- Closes the rear end of a motor shaft: it compresses the bearing preload washer and carries the magnet that an angle sensor reads. It turns with the shaft.
- Datum: the shaft's end face, z = 0, 9.98 mm across.
- In the shaft: a centring bore 8 mm across and 3.1 deep, then an M4 thread down to 10.2 deep.
- Wave washer round the shaft, 10.2 × 12.5 mm, on a bearing ring at z −0.4. It must end up 0.4 mm high, pushing with 11 N.
- Sensor magnet: disc 6 × 2.5 mm, magnetised across its diameter, centred on the axis, top at z 0.6.
- Sensor chip: fixed, its face at z 1.4. Nothing may touch it.
- Tightened to 0.4 N m from the rear, where only the end face can be reached.
- 1,500 a year, indoor use.

A steel collar would draw the sensor magnet's field into itself, so this one is brass C360, which also turns cleanly. Thread, pilot and clamping face are cut in one chucking.

The flange seats on the shaft's end. That fixes the washer's height at 0.4 mm, however hard the thread is tightened. It is 12.5 mm across, to cover the washer, and 0.8 mm thick, which leaves 0.6 mm to the chip.

A thread doesn't centre well, so a 7.98 mm pilot, 2.8 mm long, does that. The magnet's seat, 6.05 mm across and 2.7 mm deep, sinks into the pilot and adds no height. It leaves walls of nearly 1 mm and a 0.9 mm floor. The magnet lies 0.2 mm below the rim.

With no room for a hex, two 1.2 mm holes, 9.6 mm apart, take a pin driver: 0.4 N m / 9.6 mm = 42 N on each pin. A 3 mm neck lets the M4 thread run out before the pilot.

CAD program (build123d, mm):

```python
"""Collar."""

from build123d import *

SEAM_BREAK = 0.15
LEAD_IN = 0.3
BOND_LINE = 0.05
PILOT_D = 8
SHAFT_THREAD = 4
COLLAR_D, COLLAR_H = 12.5, 0.8
PIN_HOLE_D, PIN_HOLE_SPAN = 1.2, 9.6  # for a two-pin driver
COLLAR_PILOT_H, COLLAR_PLAY, COLLAR_STUD = 2.8, 0.02, 8.8
RELIEF_D, RELIEF_W, THREAD_CHAMFER = 3, 1.4, 0.5
SENSOR_D = 6
SENSOR_SUNK = 2.7
PIN_HOLES = [(side * PIN_HOLE_SPAN / 2, 0) for side in (1, -1)]


def at_height(points, z):
    return [(x, y, z) for x, y in points]


def half_section(*points):
    """The half section of a turned piece, as (radius, height) points."""
    with BuildSketch(Plane.XZ) as section:
        with BuildLine():
            Polyline(*points, close=True)
        make_face()
    return section.sketch


pilot, stud, rim, seat = (PILOT_D - COLLAR_PLAY) / 2, SHAFT_THREAD / 2, COLLAR_D / 2, (SENSOR_D + BOND_LINE) / 2
section = half_section(
    (0, -COLLAR_STUD), (stud - THREAD_CHAMFER, -COLLAR_STUD), (stud, THREAD_CHAMFER - COLLAR_STUD),
    (stud, -COLLAR_PILOT_H - RELIEF_W), (RELIEF_D / 2, -COLLAR_PILOT_H - RELIEF_W), (RELIEF_D / 2, -COLLAR_PILOT_H),
    (pilot - LEAD_IN, -COLLAR_PILOT_H), (pilot, LEAD_IN - COLLAR_PILOT_H), (pilot, 0), (rim, 0),
    (rim, COLLAR_H - SEAM_BREAK), (rim - SEAM_BREAK, COLLAR_H), (seat + LEAD_IN, COLLAR_H), (seat, COLLAR_H - LEAD_IN),
    (seat, COLLAR_H - SENSOR_SUNK), (0, COLLAR_H - SENSOR_SUNK))
with BuildPart() as collar:
    revolve(section, Axis.Z)
    with Locations(*at_height(PIN_HOLES, COLLAR_H)):
        Hole(PIN_HOLE_D / 2, COLLAR_H)

result = collar.part
```
